- Link between the shoulder and elbow joints of a robot arm with a 5 kg payload.
- Datum: the shoulder of the lower collar, z along the link, mm.
- Two collars face each other, their shoulders at z = 0 and 217. Each has a spigot 75.8 across and 25 long.
- Each spigot has a seat for a 4 mm dowel, 8 long, halfway along it and right through its 3.5 mm wall. Both seats lie on the same side, and both collars must stay clocked to each other.
- The collars' shoulders are 90 across; the link should not stand out beyond them.
- A band clamp for a cable conduit grips the link from outside.
- The arm's three leads, each 3.2 mm thick, run through the collars and the inside of the link, near its middle.
- Loads: 204 N m at a hard stop, in bending or twist; 117 N m held for long, with little sag.
- Needed: 50 a year, for indoor use.

A round tube resists bending and twist equally: 6061-T6, 86 mm outside with a 5 mm wall. The 76 mm bore leaves 0.1 mm round the spigots for adhesive. Stock tube is not true enough for that, as its bore strays by some tenths of a millimetre. So the part is turned from 90 x 10 mm stock tube, bored to 76 mm (+0.1/0) and faced to 217 mm, then reamed for the dowels and painted.

Strength is no issue. The section modulus is 24,400 mm³, so 204 N m gives 8 MPa. The wall is there for stiffness: under 117 N m the tube's ends tilt by only 0.00035 rad, or 0.25 mm at 700 mm beyond it. It also stands up to the band clamp.

Twist passes through the bond. On each spigot 204 N m gives 5,400 N over 76π × 25 mm, or 0.9 MPa.

Two 4 mm reamed holes, 12.5 mm from the ends, take the dowels. They set the angle between the joints while the adhesive cures. With this wall the 8 mm dowels end about flush outside.

The model, in OpenSCAD:

```openscad
// Upper arm tube.

$fn = 192;

UPPER_ARM = 408;
FACE = 68.5;
PIN = 4;
UPPER_TUBE = 86;
UPPER_WALL = 5;
COLLAR_END = 27;
COLLAR_GRIP = 25;
UPPER_LENGTH = UPPER_ARM - 2 * (FACE + COLLAR_END);
eps = 0.1;

// A plain ring about Z.
module sleeve(bore, outside, z0, z1) {
    translate([0, 0, z0])
        linear_extrude(z1 - z0)
            difference() {
                circle(d = outside);
                circle(d = bore);
            }
}

// Two dowels clock a bonded tube on its spigots
module tube_pins(outside, wall, length, grip) {
    depth = wall + 0.2;
    for (z = [grip / 2, length - grip / 2])
        translate([outside / 2 - depth, 0, z])
            rotate([0, 90, 0])
                cylinder(d = PIN, h = depth + eps);
}

module tube(outside, wall, length, grip) {
    difference() {
        sleeve(outside - 2 * wall, outside, 0, length);
        tube_pins(outside, wall, length, grip);
    }
}

tube(UPPER_TUBE, UPPER_WALL, UPPER_LENGTH, COLLAR_GRIP);
```
